- Front window of a toy robot's face. Lit blue and red figures must show through it; unlit, the face must look blank.
- Datum: floor under the toy's centre; y to its back, z up, in mm.
- Seat in the head: a squarish oval 83.4 wide, from z = 73.8 to 126.1, widest at 96 (superellipse, exponents 3.2 above and 4.2 below).
- A black plate with the figures fills the seat's floor. Its front is part of a ball of radius 113.45 about (0, 81, 93).
- Four 2.4 holes run along y through the head at (±39.8, 91) and (±37.6, 112) and end at y = -20.5. The plate is notched there.
- Children of three press on it with a thumb, up to 50 N, pick at its edge and drop the toy. It must stay on and not splinter.
- 100,000 a year.

Polycarbonate, because the window must be clear enough for the figures and tough enough for drops. A smoke tint hides the figures until they are lit.

The front is a ball of radius 115 mm on the same centre as the plate. That gives an even 1.5 mm wall and leaves 0.05 mm to the plate, which backs the window under a thumb. The outline is 0.1 mm smaller than the seat all round, too little for a fingernail to get behind, and a bevel 1 mm wide and 0.6 mm deep takes the sharp edge off the rim.

Four pegs are moulded on the back. They taper to 2.2 mm and pass through the head's holes. They are moulded long and formed over with heat into heads 3.6 mm across and 0.9 mm thick, which overlap each hole by 0.6 mm all round. The window then can't be taken off without breaking it.

CAD program (FreeCAD, mm):

```python
"""Visor."""

import math
import FreeCAD as App
import Part
from FreeCAD import Vector

FACE_R, FACE_Y, FACE_Z = 115, -34, 93  # the face is a sphere with its tip here
VISOR = (41.6, 73.9, 126, 96, 3.2, 4.2)  # half width, bottom, top, widest line, fullness above and below
VISOR_T = 1.5
VISOR_BEVEL = (1, 0.6)  # width and depth
VISOR_PEGS = [(-39.8, 91), (39.8, 91), (-37.6, 112), (37.6, 112)]
PEG, STAKE_D, STAKE_H, STAKE_Y = 2.2, 3.6, 0.9, -20.5


def slope(length, angle):
    return abs(length) * math.tan(math.radians(angle))


def posts(y, places, d, length, draft):
    """Round bosses, d across at depth y, running back from the face."""
    way, far = Vector(0, 1, 0), d / 2 - slope(length, draft)
    starts = [Vector(x, y, z) for x, z in places]
    return [Part.makeCone(d / 2, far, length, s, way) if draft else Part.makeCylinder(d / 2, length, s, way) for s in starts]


def oval(half, low, high, mid, above, below, count=48):
    """Points (x, z) round a full oval, from the chin on."""
    points = []
    for k in range(count):
        c, s = math.sin(2 * math.pi * k / count), -math.cos(2 * math.pi * k / count)
        n, rise = (above, high - mid) if s > 0 else (below, mid - low)
        r = (abs(c) ** n + abs(s) ** n) ** (-1 / n)
        points.append((half * r * c, mid + rise * r * s))
    return points


def spline(run, start, end):
    """A cubic spline through evenly timed points, with the full end tangents, length included."""
    last = len(run) - 1
    poles = [run[0], run[0] + start / 3, *run[1:-1], run[-1] - end / 3, run[-1]]
    for _ in range(60):  # settles the inner poles so that the curve meets every point
        for k in range(1, last):
            before, after = 3 if k == 1 else 2, 3 if k == last - 1 else 2
            poles[k + 1] = (run[k] * 12 - poles[k] * before - poles[k + 2] * after) / (12 - before - after)
    curve = Part.BSplineCurve()
    curve.buildFromPolesMultsKnots(poles, [4] + [1] * (last - 1) + [4], [float(k) for k in range(last + 1)], False, 3)
    return curve.toShape()


def loop(points):
    """A smooth closed line as two mirrored halves, which meet at the chin and the crown."""
    half = len(points) // 2
    chin = (points[1] - points[-1]) / 2
    crown = (points[half + 1] - points[half - 1]) / 2
    return Part.Wire([spline(points[: half + 1], chin, crown), spline(points[half:] + points[:1], crown, chin)])


def face_ball(radius):
    """A ball about the face's centre, with its seam at the back."""
    centre = Vector(0, FACE_Y + FACE_R, FACE_Z)
    return Part.makeSphere(radius, centre).rotated(centre, Vector(0, 0, 1), 90)


def face_layer(sizes, outer, inner):
    """What lies behind an oval between two radii of the face's ball."""
    y = FACE_Y - 1
    face = Part.Face(loop([Vector(x, y, z) for x, z in oval(*sizes)]))
    return face.extrude(Vector(0, -y, 0)).common(face_ball(outer)).cut(face_ball(inner))


def on_ball(radius, x, z):
    """The point of the face's ball at that width and height."""
    return Vector(x, FACE_Y + FACE_R - math.sqrt(radius**2 - x**2 - (z - FACE_Z) ** 2), z)


def visor_bevel():
    """All within the bevel round the visor's rim."""
    (half, low, high, *rest), (width, depth), wires = VISOR, VISOR_BEVEL, []
    for share, end in ((-0.3, -10), (1.3, FACE_Y - 5)):
        grow = -share * width
        rim = [on_ball(FACE_R - (1 - share) * depth, x, z) for x, z in oval(half + grow, low - grow, high + grow, *rest)]
        pair = [loop([Vector(p.x, end, p.z) for p in rim]), loop(rim)]
        wires += pair if share < 0 else pair[::-1]
    return Part.makeLoft(wires, True, True)


def visor_body():
    body = face_layer(VISOR, FACE_R, FACE_R - VISOR_T).common(visor_bevel())
    ball = face_ball(FACE_R - VISOR_T / 2)
    pegs = posts(STAKE_Y - 10, VISOR_PEGS, PEG + slope(20, 0.6), 10, 0.6)
    return body.multiFuse([peg.common(ball) for peg in pegs])


visor = visor_body()
visor = visor.multiFuse(posts(STAKE_Y, VISOR_PEGS, STAKE_D, STAKE_H, 0))  # staked heads

result = visor.removeSplitter()
Part.show(result)
```
